The player's right hand moves a trombone's slide by a cross brace. Each end of that brace is a socket of 11 mm outside and 9.6 mm bore, standing square on a sleeve of 17 mm diameter. Design the piece that spreads the socket's load into the sleeve.

- It sits between the socket and the sleeve, and is joined to both.
- The shorter sleeve is 55 mm long, with the socket at its middle. A 4 mm pin stands on that sleeve a quarter turn round and 6 mm along from the socket's axis.
- The hand reverses the slide quickly and often, so the joint is rocked along the sleeve.
- Fingers rest on it. There may be no sharp step across the hand.
- Sweat and slide oil.
- Two per instrument, 3,000 a year.

On its own, the socket's end offers about 23 mm2 to the solder. A flange under it raises that to some 165 mm2, seen from above.

The rocking is along the sleeve, so the flange is longest that way: a diamond 22 mm long and 12 mm wide, narrowing to 1.6 mm at its tips. The width covers the 11 mm socket with 0.5 mm to spare each side, and ends well short of the pin a quarter turn round. The long taper fades the stiffness out gradually.

I cut it from 0.6 mm nickel silver sheet and form it to an inside radius of 8.53 mm. That leaves 0.03 mm on the sleeve for solder to run in. Thin sheet keeps the step under the fingers low. Left square, though, the edge would still be a sharp step 0.6 mm high all round, so I round its outer corner to a radius of 0.4 mm before the flange is brazed. The rounding ends at least 0.4 mm outside the socket, which keeps its full seat. The flange is silver brazed to its socket first, so that the later soft soldering to the sleeve leaves that joint alone.

CAD program (FreeCAD, mm):

```python
"""Outer flange."""

import math

import FreeCAD as App
import Part
from FreeCAD import Vector

SEAM = 0.03
FLANGE_T = 0.6
FLANGE_W = 12
GRIP = 17

length = 22
tip = 1.6
edge = 0.4  # radius of the outer corner, under the fingers
skew = 0.0005  # keeps the tip edges just short of true circles, so their fillets are not tori

seat_r = GRIP / 2 + SEAM
STEPS = 32  # spans in each slanted side


def lean(y):
    """Sideways run per unit of height of the ray from the axis through the seat at y."""
    return y / math.sqrt(seat_r**2 - y**2)


# The slanted sides of the diamond, carried on until they meet on the axes.
slope = (FLANGE_W / 2 - tip / 2) / (length / 2 - 1.5)
peak = FLANGE_W / 2 + 1.5 * slope
reach = peak / slope
rhombus = [(reach, 0), (0, peak), (-reach, 0), (0, -peak)]


def outline(z):
    """Section at height z through the slanted walls, which stand square to the seat."""
    params = [i / STEPS for i in range(STEPS + 1)]
    sides = []
    for (x0, y0), (x1, y1) in zip(rhombus, rhombus[1:] + rhombus[:1]):
        points = [Vector(x0 + (x1 - x0) * t, z * lean(y0 + (y1 - y0) * t), z) for t in params]
        curve = Part.BSplineCurve()
        curve.interpolate(Points=points, Parameters=params)
        sides.append(curve.toShape())
    return Part.Wire(sides)


slanted = Part.makeLoft([outline(5), outline(10)], True, True)

# The long walls lie on planes through the axis, the tips across it.
side = GRIP * lean(FLANGE_W / 2)
section = [(0, 0), (side, GRIP), (-side, GRIP), (0, 0)]
triangle = Part.makePolygon([Vector(-length / 2 + skew * y, y, z) for y, z in section])
wedge = Part.Face(triangle).extrude(Vector(length, 0, 0))

# The seat is the patch of the tube's surface above the diamond, thickened outwards.
# Drawn towards -X, the cylinders have their seam lines at the bottom, clear of the patch.
start = Vector(length, 0, 0)
axis = Vector(-1, 0, 0)
tube = Part.makeCylinder(seat_r + FLANGE_T, 2 * length, start, axis).cut(
    Part.makeCylinder(seat_r, 2 * length, start, axis)
)
flange = tube.common(wedge).common(slanted).Solids[0]

# Only the outer face is rounded; the edge on the sleeve stays square for the solder.
cylinders = [f for f in flange.Faces if isinstance(f.Surface, Part.Cylinder)]
outer = max(cylinders, key=lambda f: f.Surface.Radius)
result = flange.makeFillet(edge, outer.Edges)
Part.show(result)
```
